- Carries the front idler of a rubber track and moves to tension it.
- Datum: idler axle in its normal place; x runs back along the sliding direction.
- It slides between two steel side plates with a 25 mm gap.
- The wheel hub is pressed in: 66 mm seat, 20 mm long, centred in the gap, with a 74 mm flange beside it.
- Two M12 screws through the plates at x = 112 and 186 clamp it.
- Travel: 36 mm back to fit the track, 16 mm forward for wear.
- An M16 jack screw on the x axis pushes its rear end. The screw's 30 mm cross nut stands at x = 275.
- A 36 mm spacer stands at (246, −48), and the front damper's 26 mm upper eye at (199, −40).
- Load at full reverse pull: the track's two runs pull 4.04 kN each, 6° and 68° below the x axis. Together that is 5.5 kN backward along x and 4.2 kN downward across it.
- Mud and water; 200 a year.

Both jobs, holding a hub and sliding, fit in one flat piece of S355. Its outline is plasma-cut from 30 mm plate; bore, recess and slots are milled, as plasma cuts no clean 13.5 mm slot through 30 mm. It is faced to 24.8 mm, so it slides with 0.2 mm of play until the M12 screws draw the plates on to it.

The head is a 90 mm disc round the 66 mm bore. A 75 mm recess, 2.4 mm deep in one face, lets the hub's flange in beside its seat.

The tail is 40 mm wide and ends at 222 mm. Drawn fully back it reaches 258 mm, 2 mm short of the cross nut, and passes the spacer with 10 mm to spare and the damper's eye with 7 mm.

Two 13.5 mm slots give the 52 mm of travel. Beside a slot, 26.5 × 24.8 = 657 mm² carries the 5.5 kN backward at 8 MPa. The 4.2 kN across bends the tail about the first screw, which is 128 mm from the axle when the slider is fully forward: 538 N·m on 6,360 mm³, or 85 MPa. If the slider slips until a screw bears on a slot's side, the 13 mm bar there bends as well, by up to about 100 MPa. The sum stays below 200 MPa, and S355 of this thickness yields at 345. Only 8.5 mm is left between the slots; it takes at most 20 kN of shear on 211 mm², or 95 MPa, about half of what it can bear.

The part in OpenSCAD (millimetres):

```openscad
// Idler slider.

$fn = 180;

CLEAR_12 = 13.5;
HUB_D = 66;
HUB_FLANGE_D = 74;
EYE_R = 45;
ARM_T = 20;
PLATE_GAP = 25;
CARRIER_T = PLATE_GAP - 0.2;  // faced to slide between the side plates, which the screws then draw together
SLIDER_SCREWS = [112, 186];
SLIDER_L = 222;
SLIDER_TRAVEL = [-36, 16];  // the screws' shift along the slots when the slider goes back to fit the track, and forward to take up wear

eps = 0.01;

// A plain hole from z = 0 down.
module plain(d, depth, above = eps) {
    translate([0, 0, -depth])
        cylinder(d = d, h = depth + above);
}

// The bore for the hub, recessed in the +z face so that the hub's flange seats ARM_T / 2 from the middle.
module hub_seat() {
    translate([0, 0, CARRIER_T / 2]) {
        plain(HUB_D, CARRIER_T + eps);
        plain(HUB_FLANGE_D + 1, (CARRIER_T - ARM_T) / 2);
    }
}

module slider_profile() {
    difference() {
        union() {
            circle(r = EYE_R);
            translate([0, -20])
                square([SLIDER_L, 40]);
        }
        for (x = SLIDER_SCREWS)
            hull()
                for (shift = SLIDER_TRAVEL)
                    translate([x + shift, 0])
                        circle(d = CLEAR_12);
    }
}

module slider() {
    difference() {
        linear_extrude(height = CARRIER_T, center = true)
            slider_profile();
        hub_seat();
    }
}

slider();
```
